- Clamps a line wire in a surge protector's terminal: it pushes on a fixed brass tongue and draws a threaded cage up.
- Heights from the tongue's top face: the cage's roof, 4 mm thick and tapped M4 × 0.7, starts at 0.2 and rises 5.15 mm.
- The housing's ceiling is at 17.6, with a driver hole of 5.2 mm. Walls leave 6.9 mm for the head.
- Tightened at 1.2 Nm with a cross driver No. 1 or a 0.8 × 4 mm blade.
- It must never fall out. If undone too far, it must leave the thread before it jams against the ceiling, and still find its way back.
- 400,000 a year, indoors at −40 to 85 °C.

At 1.2 Nm an M4 thread gives about 1.2/(0.2 × 0.004) = 1,500 N, or 170 MPa on its 8.8 mm² stress area. Hardened boron steel carries that easily. Cold heading forms head and recess, rolling the thread, and zinc protects it.

- The 6.5 mm head cannot pass the 5.2 mm hole.
- The shank is 11 mm and the head 3.4 mm. Lifted to the ceiling, the tip is at 17.6 − 14.4 = 3.2 mm. The thread starts 1.2 mm further up, at 4.4, so it is clear of the lowered roof's top at 4.2.
- The plain pilot, 3.05 mm across, is then still 1 mm inside the roof and guides the screw back.
- The thread ends at 9.95 mm, above the raised roof's 9.35, so the roof is fully engaged on wires up to 4 mm; a 5 mm wire leaves about 3.2 mm of thread.
- A cross recess 2.2 mm deep, with wings 4.4 mm across, takes both drivers.

The model, in CadQuery:

```python
"""Line screw."""

import cadquery as cq

LINE = dict(thread=4, pitch=0.7, shank=11, pilot=1.2, head=6.5, head_h=3.4,
            recess=2.2, slot=(4.4, 0.85), cone=(1.3, 2.2))  # ISO 8764 cross driver No. 1, or a blade 0.8 x 4


def thread_length(size):
    return size["shank"] - 1.5 * size["pitch"]


def recess(size):
    """The four wings round the recess's cone; their floor is flat."""
    length, width = size["slot"]
    floor = cq.Workplane("XY", origin=(0, 0, size["shank"] + size["head_h"] - size["recess"]))
    return (
        floor.rect(length, width).extrude(size["recess"])
        .union(floor.rect(width, length).extrude(size["recess"]))
    )


def screw_outline(size, shank_r):
    """Half section from the plain pilot to the recess's cone; the neck keeps the blank's diameter."""
    neck, head, under, top = (size["thread"] - 0.65 * size["pitch"]) / 2, size["head"] / 2, size["shank"], size["shank"] + size["head_h"]
    pilot, start, thread_end = neck - 0.25, size["pilot"], thread_length(size)
    shank = [(shank_r, start), (shank_r, thread_end), (neck, thread_end + 0.2)]
    cone = [(size["cone"][1] / 2, top), (size["cone"][0] / 2, top - size["recess"]), (0, top - size["recess"])]
    return [(0, 0), (pilot, 0), (pilot, start - 0.2), *shank, (neck, under - 0.2), (neck + 0.2, under),
            (head, under), (head, top - 0.4), (head - 0.4, top), *cone]


size = LINE

# A clamp screw whose head is wider than its access hole
screw = (
    cq.Workplane("XZ")
    .polyline(screw_outline(size, size["thread"] / 2))
    .close()
    .revolve(360, (0, 0), (0, 1))
    .cut(recess(size))
)

result = screw
```
